A drag chain brings cables and hoses to a moving gantry. Its last link needs a fixed point on the gantry's sheet-metal drive pan.

- Datum: the pan's upright outer face, at the height of the end link's top. The face is flat to at least 30 mm below and 80 mm above, and wider than the chain.
- The chain runs parallel to the face, with its middle 41 mm out, and hangs below the datum height. It is 73 mm wide, so nothing may reach down into it.
- The end link has a 5 mm bar with two 5.5 mm holes, 26 and 56 mm from the face. M5 bolts and nuts go through it.
- The pan is 1.52 mm steel, painted after welding.
- Weight and drag of the loaded chain: taken as 50 N, down or along.
- 100 a year.

An angle does this with one bend. One leg lies on top of the end link, and the other stands up against the pan, away from the chain.

The lower leg reaches 72 mm out, which leaves 13 mm of sheet beyond the outer hole. The upright leg is 55 mm high and the bracket 44 mm wide, so the weld spreads the load over the thin pan.

At 3.04 mm thick, 50 N at 41 mm bends the leg with 2.05 N m. Over a section of 44 x 3.04² / 6 = 68 mm³ that is 30 MPa, low for DC01 even with the chain jerking at each start. Sheet as thin as the pan's would see four times as much.

The blank and its two 5.5 mm holes are laser-cut, then bent once and welded to the pan before painting.

The part in CadQuery (millimetres):

```python
"""Y chain bracket."""

import cadquery as cq

CLEARANCE = {3: 3.4, 4: 4.5, 5: 5.5, 6: 6.6, 8: 9, 10: 11}
BEND_R = 2.5
LINK_SPOTS = [-15, 15]
TRAY_X = -948
REBATE_X = 787.5
RACK_SEAT = -48.5  # from the mounting face of the gantry's drive in to the seat of its toothed rack
PAD_T = 20
UPRIGHT_X = REBATE_X - RACK_SEAT - PAD_T
COVER_STEP = 91
Y_BRACKET_X = -UPRIGHT_X - COVER_STEP
LENGTH, HEIGHT, WIDTH, T = 72, 55, 44, 3.04
OUTER_R = BEND_R + T

# Sheet bent along parallel lines.
bracket = (
    cq.Workplane("XZ")
    .moveTo(-LENGTH, 0)
    .lineTo(-OUTER_R, 0)
    .tangentArcPoint((0, OUTER_R), relative=False)
    .lineTo(0, HEIGHT)
    .lineTo(-T, HEIGHT)
    .lineTo(-T, OUTER_R)
    .tangentArcPoint((-OUTER_R, T), relative=False)
    .lineTo(-LENGTH, T)
    .close()
    .extrude(WIDTH / 2, both=True)
)

holes = (
    cq.Workplane("XY")
    .pushPoints([(TRAY_X - Y_BRACKET_X + x, 0) for x in LINK_SPOTS])
    .circle(CLEARANCE[5] / 2)
    .extrude(T)
)

result = bracket.cut(holes)
```
